Eight electrode pods must be held round a bare forearm of 65 to 90 mm diameter, lightly and evenly, by one elastic part that runs through notches 20.4 mm high in their flanks. At rest its middle line lies 37.5 mm from the arm's axis in seven pods, spaced 43.4° apart, and 35.8 mm in a wider one, 49.8° from its neighbours; the closed notches are 1.0 mm deep and should grip it lightly, and the pods' contacts then reach in to about 30 mm from the axis. It touches skin and sweat all day, and 300 bands are made each year.

A closed ring needs no buckle or joint that could press on the arm, and it can be stretched over the pods in assembly. I mould it in silicone, which stands sweat and skin.

It is moulded in the shape that it has at rest: eight flats, one to a pod, with corners of 2 mm radius between them. The flats lie in the pods without twisting them.

The ring is 20 mm wide, for 0.2 mm of play on each side in the notches, and 1.2 mm thick, so that their 1.0 mm depth pinches it by 0.2 mm.

Its middle line is about 246 mm long. On a 65 mm arm the contacts move out by 2.5 mm, and the ring stretches by 2π × 2.5 / 246 = 6%, so it already presses a little. On a 90 mm arm they move by 15 mm and it stretches by 38% on average, which silicone bears easily; where the notches grip it, the short lengths between the pods stretch more. How the pressure feels over a day is to be tried on arms of both sizes.

The model, in build123d:

```python
"""Strap. An elastic ring, as it lies in the eight pods; the main pod is toward +y."""

import math
from build123d import *

MAIN_POD_ANGLE = -64.5
POD_PITCH = 43.4
PODS = {"pod": (14.25, 39.5), "main": (18.5, 37.8)}  # half width and distance of the outer corners
POD_WALL = 1.5
STRAP_W = 20
STRAP_T = 1.2


def strap_line(kind):
    """How far the strap's middle lies from the arm's."""
    return PODS[kind][1] - POD_WALL - STRAP_T / 2 + 0.1


POD_ANGLES = [MAIN_POD_ANGLE] + [MAIN_POD_ANGLE + 180 + POD_PITCH * (k - 3) for k in range(7)]
POD_KINDS = ["main"] + ["pod"] * 7

def corners(offset):
    lines = [(math.radians(a - MAIN_POD_ANGLE + 90), strap_line(k) + offset) for a, k in zip(POD_ANGLES, POD_KINDS)]
    return [((p * math.sin(b) - q * math.sin(a)) / math.sin(b - a), (q * math.cos(a) - p * math.cos(b)) / math.sin(b - a)) for (a, p), (b, q) in zip(lines, lines[1:] + lines[:1])]

with BuildPart() as strap:
    for offset, mode in ((STRAP_T / 2, Mode.ADD), (-STRAP_T / 2, Mode.SUBTRACT)):
        with BuildSketch() as view:
            Polygon(*corners(offset), align=None)
            fillet(view.vertices(), 2 + offset)
        extrude(amount=STRAP_W / 2, both=True, mode=mode)

result = strap.part
```
